This part fixes the front left leg of a cleaning drone under a corner of its frame.

- Datum: the point where the leg's axis meets the corner's flat, level underside. Going down, the leg runs 12.3 mm outward and 18.5 mm forward for every 100 mm.
- The leg is an aluminium tube, 28.6 mm outside with a 1.5 mm wall. It ends 32 mm from the datum along its axis, and has a hole for an M5 bolt at 73 mm, square to that axis and running from side to side of the drone.
- Three M6 screws come straight down through the corner and reach 12 mm below its underside. They stand at 16 mm forward, and at 8 mm rearward and 13.9 mm to each side.
- Loads: 1,000 N up the leg in a one-foot landing; 100 N of pull in flight, from the kit that hangs on the legs.
- Outdoors, wet.
- 150 a year.

The leg leans 12.5° from the screws, and one of the two directions has to be cut at an angle. I keep the body round about the leg, so it can be turned from 6061-T6 bar, and then cut its top off at a slant to meet the corner.

The leg enters a 28.8 mm bore for 50 mm and stops on a shoulder. A landing therefore goes through the tube's end: 1,000 N on 128 mm² is 8 MPa. Bending of the leg in such a landing is to be tested. The cross bolt only holds the pull in flight.

The outside is 37 mm at the neck, a wall of 4 mm, and widens to 56 mm to take the screws. The three M6 threads stand square to the slanted top, so the foremost runs toward the leg's axis as it goes down. Above the shoulder the bore is therefore only 16 mm, which leaves metal beside it.

The model, in build123d:

```python
"""Front left leg socket.

The origin is the brief's datum, but Z runs up the leg, so the corner's underside lies at a slant. X points outward and Y rearward.
"""

import math
from collections import namedtuple
from functools import cache
from build123d import *

FRONT = -1
REAR = 1
LEFT = 1
X, Y, Z = Vector(1, 0, 0), Vector(0, 1, 0), Vector(0, 0, 1)
CUT = Mode.SUBTRACT
ROOT = {FRONT: (232, -325, 604), REAR: (209, 325, 721)}
ROOT_TILT = {FRONT: 0, REAR: -6}  # of a corner, in degrees; the front ones are level
CORNER_HALF = 35
LEG_BOLT_R = 16
TONGUE = 14
TONGUE_LENGTH = 46
CROSS_TAB = (54, 13)
BEAM_X = 161
BEAM_WIDE = 25.4
BEAM_Z = 659
BEAM_SLOPE = 11.2
SKID_X = 244
LEG_D = 28.575
HOOP_LEAN = 7
HOOP_Y, LEG_RAKE = {FRONT: -399, REAR: 487}, {FRONT: 10.4, REAR: 16.8}
CONE_D, CONE_NECK, CONE_LENGTH, CONE_SEAT, CONE_BOLT = 56, 37, 82, 32, 73
CONE_BORE = {FRONT: 16, REAR: 8}  # above the leg; a rear socket's tapped holes lean further toward it
YOKE_SOLE = 2.5
SKID_TOP = YOKE_SOLE + LEG_D
PITCH = {2: 0.4, 2.5: 0.45, 3: 0.5, 4: 0.7, 5: 0.8, 6: 1, 8: 1.25, 10: 1.5}
CLEAR = {2: 2.4, 3: 3.4, 4: 4.5, 5: 5.5, 6: 6.6, 8: 8.2}


def sin(angle):
    return math.sin(math.radians(angle))


def cos(angle):
    return math.cos(math.radians(angle))


def tan(angle):
    return math.tan(math.radians(angle))


def polar(radius, angle):
    return radius * cos(angle), radius * sin(angle)


def facing(origin, z, x=None):
    return Plane(origin=origin, x_dir=x, z_dir=z).location


def spot(frame, point):
    return (frame * Pos(Vector(point))).position


def way(frame, direction):
    return spot(frame, direction) - frame.position


def outline(corners):
    """A sketch through corners (u, v) or (u, v, radius)."""
    twice_area = sum(a[0] * b[1] - a[1] * b[0] for a, b in zip(corners, [*corners[1:], corners[0]]))
    corners = corners if twice_area > 0 else corners[::-1]
    with BuildSketch(mode=Mode.PRIVATE) as sketch:
        Polygon(*(corner[:2] for corner in corners), align=None)
        for u, v, *radius in corners:
            if radius:
                fillet(sketch.vertices().sort_by_distance((u, v, 0))[0], radius[0])
    return sketch.sketch


def rod(start, along, d, length, mode=Mode.ADD, end_d=None):
    """A cylinder, or with end_d a cone."""
    with Locations(facing(start, along)):
        foot = (Align.CENTER, Align.CENTER, Align.MIN)
        Cone(d / 2, end_d / 2, length, align=foot, mode=mode) if end_d else Cylinder(d / 2, length, align=foot, mode=mode)


def turned(builder, profile, plane=Plane.XZ):
    """Revolves (diameter, length) corners about the plane's second axis. The piece keeps them for the lathe."""
    revolve(plane.location * outline([(d / 2, z, *radius) for d, z, *radius in profile]), Axis((0, 0, 0), plane.y_dir))
    builder.profile = profile


Hole = namedtuple("Hole", "kind at along d depth pitch")


def hole(at, along, d, depth, kind="drill"):
    """kind: drill, sunk (with a small countersink), ream, flat (a counterbore), or bore (milled, with a lead-in)."""
    return Hole(kind, Vector(at), Vector(along).normalized(), d, depth, 0)


def tap(at, along, d, depth, through=False, pitch=None):
    pitch = pitch or PITCH[d]
    return Hole("tap", Vector(at), Vector(along).normalized(), d, depth + 2.2 * pitch * through, pitch)


def moved(frame, holes):
    return [h._replace(at=spot(frame, h.at), along=way(frame, h.along)) for h in holes]


def mirrored(plane, holes):
    flip = lambda v: v - plane.z_dir * 2 * v.dot(plane.z_dir)
    return [h._replace(at=flip(h.at), along=flip(h.along)) for h in holes]


def drilled(builder, holes=()):
    """Sinks the holes, and gives the piece, which keeps them and its blank for the machines."""
    blank = builder.part
    for h in holes:
        rod(h.at, h.along, h.d, h.depth, CUT)
        if h.kind == "tap":
            rod(h.at, h.along, round(h.d - h.pitch + 0.01, 1), h.depth + 3 * h.pitch, CUT)
        if h.kind in ("bore", "sunk"):
            rod(h.at, h.along, h.d + 1.2, 0.6, CUT, end_d=h.d)
    piece = builder.part
    piece.blank, piece.holes, piece.profile = blank, list(holes), getattr(builder, "profile", None)
    return piece


def hand_of(side, end):
    return -side * end


def corner_frame(side, end):
    """At half the corner's height, square to the aircraft, with Y toward the frame's side beam."""
    x, y, z = ROOT[end]
    return Pos(side * x, y, z) * Rot(ROOT_TILT[end], 0, 0) * Rot(0, 0, 90 + 90 * end)


def hoop_frame(side):
    return Pos(side * SKID_X, 0, SKID_TOP - LEG_D / 2) * Rot(0, -side * HOOP_LEAN, 0)


def leg_frame(side, end, z=None):
    """On the leg, with Z up it: at the height z, or where it meets its corner."""
    foot = hoop_frame(side) * Pos(0, HOOP_Y[end], 0) * Rot(end * LEG_RAKE[end], 0, 0)
    level = corner_frame(side, end) * Pos(0, 0, -CORNER_HALF) if z is None else Pos(0, 0, z)
    return foot * Pos(0, 0, (level.position - foot.position).dot(way(level, Z)) / way(foot, Z).dot(way(level, Z)))


Corner = namedtuple("Corner", "leg beam inner face back leg_taps beam_taps cross_taps top_taps")


@cache
def corner_plan(end):
    """Where things meet a corner of hand 1, in its corner frame."""
    leg = spot(corner_frame(-end, end).inverse(), leg_frame(-end, end).position)
    beam = BEAM_X - ROOT[end][0]
    inner, face, back = min(round(leg.X) - 30, beam - TONGUE - 14 * (end > 0)), round(leg.Y) + 36, round(leg.Y) - 30
    slope = BEAM_SLOPE * -end + ROOT_TILT[end]
    middle = spot(corner_frame(-end, end).inverse(), spot(beam_frame(-end), (0, end * 240, 0)))
    rise = lambda y: round(middle.Z + (y - middle.Y) * tan(slope))
    thick = beam - inner if end == FRONT else TONGUE
    beam_taps = [tap((beam, y, level * 11 + max(min(rise(y), 15), -15)), -X, 8, thick, through=True) for y in (face + 14, face + TONGUE_LENGTH - 9) for level in (1, -1)]
    cross_taps = [tap((x, back, level * 19), Y, 8, CROSS_TAB[1], through=True) for x in (inner - 14, inner - 44) for level in (1, -1)]
    leg_taps = [tap(leg + Vector(*polar(LEG_BOLT_R, 270 + 120 * k), 0), -Z, 6, 14) for k in range(3)]
    top_taps = [tap((beam - TONGUE / 2, face + 2, CORNER_HALF), -Z, 4, 9), tap((beam - TONGUE / 2, back + 1, CORNER_HALF), -Z, 4, 9)] if end == REAR else []
    return Corner(leg, beam, inner, face, back, leg_taps, beam_taps, cross_taps, top_taps)


def corner_holes(side, end, holes):
    """Holes of a corner's plan, in the aircraft."""
    return moved(corner_frame(side, end), holes if hand_of(side, end) > 0 else mirrored(Plane.YZ, holes))


def cone_face(side, end):
    """The corner's underside, seen from the leg socket."""
    return leg_frame(side, end).inverse() * corner_frame(side, end) * Pos(0, 0, -CORNER_HALF)


@cache
def make_leg_socket(side, end):
    """Its slanted top is screwed under the corner, and a bolt goes through it and the leg."""
    bore, top = LEG_D + 0.2, 11
    with BuildPart() as socket:
        turned(socket, [(bore + 1.2, -CONE_LENGTH), (CONE_NECK - 2, -CONE_LENGTH), (CONE_NECK, 1 - CONE_LENGTH), (CONE_NECK, 18 - CONE_LENGTH), (CONE_D, -20), (CONE_D, top),
                        (CONE_BORE[end], top), (CONE_BORE[end], -CONE_SEAT), (bore, -CONE_SEAT), (bore, 0.6 - CONE_LENGTH)])
        split(bisect_by=Plane(cone_face(side, end)), keep=Keep.BOTTOM)
        bolt = hole((CONE_NECK / 2, 0, -CONE_BOLT), -X, CLEAR[5], CONE_NECK + 1)
        return drilled(socket, moved(leg_frame(side, end).inverse(), corner_holes(side, end, corner_plan(end).leg_taps)) + [bolt])


def beam_frame(side):
    return Pos(side * (BEAM_X + BEAM_WIDE / 2), 0, BEAM_Z) * Rot(BEAM_SLOPE, 0, 0)


result = make_leg_socket(LEFT, FRONT)
```
